A belt pulley drives the wave generator of a robot's wrist gear through this small shaft. Positions are in mm from its inner end.

- 0 to 5: ball bearing 6 x 13 x 5. It slides in its housing, so its inner ring must be fast on the shaft.
- 12 to 25.2: wave generator, bore 9, driven by a 3 mm square key 10 long. Its outer end bears on the next bearing's inner ring.
- 25.2 to 31.2: ball bearing 8 x 19 x 6, which alone locates the shaft endwise. It is pushed on by hand.
- 31.2 to 45.2: pulley, bore 8, driven by a 2 mm square key 10 long.
- Up to 5750 rpm, 1.5 N m peak. The belt pulls sideways with about 200 N at 39.
- 400 a year.

The belt's pull overhangs the outer bearing by 11 mm. That bends the 8 mm seat with 200 × 11 = 2200 N mm, or 44 MPa, reversing at every turn. 42CrMo4 carries this easily, and its ground seats wear well under bearings that are pushed on.

All diameters step down from one 12 mm collar, which backs the generator at 12. The 9 mm seat ends at 24.2, 1 mm short of the bearing, so the generator and not the shaft's step bears on the ring. Towards the inner end a 7.4 mm step touches only the small bearing's inner ring.

That ring is fast on 6.005 mm. The outer seat is 7.995 mm, for a push fit. The shaft is turned from bar, the two key seats are milled 1.8 and 1.2 mm deep, and the seats are ground.

The model, in build123d:

```python
"""J5 input shaft. It lies along z, which counts from the wrist's centre; the shaft's inner end is at z = 31.3."""

import math
from collections import namedtuple
from build123d import *

Bore = namedtuple("Bore", "way level at d depth rough fit", defaults=[0, False])  # rough: the hole that is there before; a fit is H7, with a lead-in
Spigot = namedtuple("Spigot", "way level at d depth rough")  # a round that is left standing out of the diameter rough
Ramp = namedtuple("Ramp", "way level at d")  # the long lead-in of a bore that an O-ring enters
Flat = namedtuple("Flat", "way level box stock radius", defaults=[0])  # a machined face (u0, u1, v0, v1) and what stands over it; with a radius it is walled in
Turned = namedtuple("Turned", "start outside inside groove ramp", defaults=[(), None, False])  # steps of (diameter, up to z); groove: (root diameter, z, width); ramp: at the far end of its bore
WAYS = {"+X": (1, 0, 0), "-X": (-1, 0, 0), "+Y": (0, 1, 0), "-Y": (0, -1, 0), "+Z": (0, 0, 1), "-Z": (0, 0, -1)}
PLAY = 0.04
TIGHT = 0.01  # each ball bearing has one fast ring and one that is pushed home by hand; in steel, interference and play are this much (half of it on shafts up to 10)
LEAD_IN, RAMP_LENGTH, RAMP_ANGLE = 0.5, 2.5, 30
RAMP_RISE = RAMP_LENGTH * math.tan(math.radians(RAMP_ANGLE))  # an O-ring stands 0.6 over its bore
CENTRE = (0, 0)


def polar(radius, angle, at=CENTRE):
    return at[0] + radius * math.cos(math.radians(angle)), at[1] + radius * math.sin(math.radians(angle))


def ring(radius, count, start=0, at=CENTRE):
    return tuple(polar(radius, start + 360 * k / count, at) for k in range(count))


def boxed(box, radius=0, grow=0):
    u0, u1, v0, v1 = box[0] - grow, box[1] + grow, box[2] - grow, box[3] + grow
    return [(u0, v0, radius), (u1, v0, radius), (u1, v1, radius), (u0, v1, radius)]


Key = namedtuple("Key", "width length start shaft_d depth")  # DIN 6885 A, square; depth: of its seat in the shaft
SMALL_KEY = Key(2, 10, 0, 8, 1.2)
Wave = namedtuple("Wave", "od width bolts bolt cup_d drop boss_d boss_t boss_bore boss_bolts boss_bolt hub_d hub_top shaft_d set_screw")
WAVE_20 = Wave(70, 7.5, ring(31, 12, 15), 3, 50.4, 21.3, 32, 4.3, 16, ring(12, 8, 22.5), 3, 21, 12.2, 9, 3)
PULLEY_WIDTH = 12
PULLEY_Y = 64.5
BEARING_686 = (6, 13, 5)
BEARING_698 = (8, 19, 6)
J5_BOSS = 22
J5_SPLINE = J5_BOSS + WAVE_20.drop
J5_KEY = Key(3, 10, J5_SPLINE + 1, WAVE_20.shaft_d, 1.8)
J5_SHAFT = Turned(31.3, [(BEARING_686[0] + TIGHT / 2, 36.3), (7.4, 37.5), (12, J5_SPLINE), (WAVE_20.shaft_d - PLAY / 2, 55.5), (BEARING_698[0] - TIGHT / 2, PULLEY_Y + PULLEY_WIDTH)])
J5_PULLEY_KEY = SMALL_KEY._replace(start=PULLEY_Y + 1)


def point(way, level, at=CENTRE):
    return Vector({"X": (level, *at), "Y": (at[0], level, at[1]), "Z": (*at, level)}[way[-1]])


def facing(way, level, at=CENTRE):
    """A place on a face, with z along the way."""
    return Plane(point(way, level, at), x_dir=(0, 1, 0) if way[-1] == "X" else (1, 0, 0), z_dir=WAYS[way]).location


def outline(axis, level, corners):
    """A sketch across the axis through corners (u, v) or (u, v, radius)."""
    spots, runs = [point(axis, level, c[:2]) for c in corners], []
    for k, (p, c) in enumerate(zip(spots, corners)):
        a, b = (spots[k - 1] - p).normalized(), (spots[(k + 1) % len(spots)] - p).normalized()
        half, r = math.radians(a.get_angle(b)) / 2, c[2] if len(c) > 2 else 0
        runs.append((p + a * (r / math.tan(half)), p + (a + b).normalized() * (r / math.sin(half) - r), p + b * (r / math.tan(half))) if r else (p,))
    edges = []
    for run, after in zip(runs, runs[1:] + runs[:1]):
        edges += [Edge.make_three_point_arc(*run)] if len(run) > 1 else []
        edges += [Edge.make_line(run[-1], after[0])] if (run[-1] - after[0]).length > 1e-6 else []
    return Face(Wire(edges))


def rectangle(axis, level, box, radius=0, grow=0):
    return outline(axis, level, boxed(box, radius, grow))


def spun(corners, place=Location(), mode=Mode.ADD):
    """Revolves corners (r, z) or (r, z, radius) about the z axis of a place."""
    revolve(outline("Y", 0, corners).moved(place), Axis.Z.located(place), mode=mode)


def key_seat(key):
    return Flat("+X", key.shaft_d / 2 - key.depth, (-key.width / 2, key.width / 2, key.start, key.start + key.length), key.depth, key.width / 2)


def hole_profile(h):
    """Corners (r, z) of a hole whose mouth is at z = 0. Under a blind thread the core hole runs on 1.5 pitches, to the drill's point."""
    r, tip = h.d / 2, 1 / math.tan(math.radians(59))
    if h.kind == "tap":
        core, deep = round(h.d - h.pitch, 1) / 2, h.depth + 1.5 * h.pitch
        return [(0, 0), (r, 0), (r, -h.depth), (core, -h.depth), (core, -deep), (0, -deep - core * tip)]
    return [(0, 0), (r, 0), (r, -h.depth), (0, -h.depth - r * tip * (h.kind in ("point", "ream")))]


def swept(corners):
    return Solid.revolve(outline("Y", 0, corners), 360, Axis.Z)


def machine(cuts, place=Location()):
    """Takes the machined features off the part that is being built."""
    faces, holes = [], []
    for c in cuts:
        if isinstance(c, Flat):
            faces.append(Solid.extrude(rectangle(c.way, c.level, c.box, c.radius), Vector(WAYS[c.way]) * c.stock))
        elif isinstance(c, Bore):
            r, lead = c.d / 2, LEAD_IN * c.fit
            faces.append(swept([(0, 0), (r + lead, 0), *([(r, -lead)] if lead else []), (r, -c.depth), (0, -c.depth)]).moved(facing(c.way, c.level, c.at)))
        elif isinstance(c, Ramp):
            faces.append(swept([(0, 0), (c.d / 2 + RAMP_RISE, 0), (c.d / 2, -RAMP_LENGTH), (0, -RAMP_LENGTH)]).moved(facing(c.way, c.level, c.at)))
        elif isinstance(c, Spigot):
            r, far = c.d / 2, c.rough / 2
            faces.append(swept([(r - LEAD_IN, 0), (far, 0), (far, -c.depth), (r, -c.depth), (r, -LEAD_IN)]).moved(facing(c.way, c.level, c.at)))
        else:
            hole = swept(hole_profile(c))
            holes += [hole.moved(facing(c.way, c.level, at)) for at in c.spots]
    for tools in filter(None, (faces, holes)):
        add([tool.moved(place) for tool in tools], mode=Mode.SUBTRACT)


def contour(start, steps, sign, ramp=False):
    """Corners (r, z) along stepped diameters, their sharp edges broken; sign: 1 outside, -1 in a bore."""
    corners, z = [], start
    for k, (d, to) in enumerate(steps):
        before, after = (steps[j][0] if 0 <= j < len(steps) else d - 2 * sign for j in (k - 1, k + 1))
        for end, other, way in ((z, before, 1), (to, after, -1)):
            edge = math.floor(10 * min(LEAD_IN, sign * (d - other) / 4, 0.3 * (to - z)) + 1e-6) / 10 * (d > 0)
            corners += [(d / 2 - sign * edge, end), (d / 2, end + way * edge)][::way] if edge > 0 else [(d / 2, end)]
        z = to
    return [*corners[:-2], (d / 2, z - RAMP_LENGTH), (d / 2 + RAMP_RISE, z)] if ramp else corners


def turn(piece):
    """Revolves a turned piece about z in the part that is being built."""
    inside = contour(piece.start, piece.inside or [(0, piece.outside[-1][1])], -1, piece.ramp)
    spun(contour(piece.start, piece.outside, 1) + inside[::-1])
    if piece.groove:
        root, z, width = piece.groove
        spun([(root / 2, z), (root, z), (root, z + width), (root / 2, z + width)], mode=Mode.SUBTRACT)


J5_SHAFT_CUTS = [key_seat(J5_KEY), key_seat(J5_PULLEY_KEY)]
piece = J5_SHAFT
cuts = J5_SHAFT_CUTS

with BuildPart() as part:
    turn(piece)
    machine(cuts)

result = part.part
```
